Two of these plates, one on each side, tie the middle of a 4.2 kg rover's frame to its front tower. Positions are (x, z) in mm, forward and up from the frame's datum.

Each plate lies flat against the frame, 50 mm from the middle plane. All screws are 2.9 mm. The frame's middle takes them at (85, −5), (85, 6) and (205, −37), the front tower at (178, 20) and (273, −29). Another plate lies outside this one on the two screws at x 85, and leaves a 2 mm gap for it. The deck's underside is at z 28.

In a 3 g bump the front half of the rover puts 31 N on each plate's foremost screw. The plates are in plain view and get wet. Ten a year.

All five screws lie in one plane and the gap is 2 mm, so this is a flat plate of 2 mm aluminium 5052. It is laser-cut, tumbled to take off the sharp edges, and anodised against wet soil.

The outline runs from screw to screw as a band roughly 10 mm deep, 23 mm at the rear pair, with an arm rising to the tower's upper screw. It stops at z 26, below the deck. The hardest place is just behind the hole at x 205, where the arm's front edge meets the band and the plate is only 8.5 mm deep. If the band alone carried the 31 N over 68 mm, the moment would be 2.1 N m at the hole and 2.0 N m at this neck. On a section 10 mm deep, less the 3.2 mm hole, that is about 65 N/mm², and at the neck about 83 N/mm², well inside what this alloy bears.

Corners are rounded to 1.5 mm. The holes are 3.2 mm, so the screws bite only in the parts behind. There is also a 6 × 2.2 mm slot near the front. One outline serves both sides, turned over.

The part in build123d (millimetres):

```python
"""Side rail."""

from build123d import *

SCREW_CLEAR = 3.2
SHEET = 2
SIDE_RAIL = ((70, -11), (131, -12.5), (173, -25), (190, -36), (203, -42), (255, -48), (266, -39), (277, -39), (281, -33), (271, -21),
             (251, -38.5), (200, -31.5), (197, -19), (185, -17), (183, 26), (171, 26), (173, -14.5), (133, -2), (96, 12), (70, 12))
RAIL_SLOT = (233, -41)
UPRIGHT_SCREWS = ((85, -5), (85, 6))
FRONT_TOWER_SCREWS = ((178, 20), (273, -29))
TUB_SCREW = (205, -37)
ADD = Mode.ADD
CUT = Mode.SUBTRACT
UP = (Align.CENTER, Align.CENTER, Align.MIN)
X, Y, Z = Vector(1, 0, 0), Vector(0, 1, 0), Vector(0, 0, 1)


def aim(at, z_dir, x_dir=None):
    """A place whose z points along z_dir, and whose x lies as near x_dir as it can."""
    z_dir = Vector(z_dir).normalized()
    x_dir = Vector(x_dir or (Y if abs(z_dir.X) > 0.9 else X))
    return Location(Plane(Vector(at), x_dir - z_dir * x_dir.dot(z_dir), z_dir))


def barrel(start, direction, length, diameter, mode=ADD):
    """A boss, or with CUT a hole."""
    with Locations(aim(start, direction)):
        Cylinder(diameter / 2, length, align=UP, mode=mode)


def outline(plane, corners, radius=0):
    with BuildSketch(plane) as sketch:
        turn = sum(a[0] * b[1] - b[0] * a[1] for a, b in zip(corners, [*corners[1:], corners[0]]))
        Polygon(*(corners if turn > 0 else corners[::-1]), align=None)
        if radius:
            fillet(sketch.vertices(), radius)
    return sketch.sketch


def rail(corners, screws):
    """A flat side plate: its x and y are the body's x and z."""
    with BuildPart() as plate:
        extrude(outline(Plane.XY, corners, 1.5), SHEET)
        for at in screws:
            barrel((*at, 0), Z, SHEET, SCREW_CLEAR, CUT)
    return plate.part


with BuildPart() as plate:
    add(rail(SIDE_RAIL, (*UPRIGHT_SCREWS, *FRONT_TOWER_SCREWS, TUB_SCREW)))
    with BuildSketch():
        with Locations(RAIL_SLOT):
            SlotOverall(6, 2.2, rotation=-7)
    extrude(amount=SHEET, mode=CUT)

result = plate.part
```
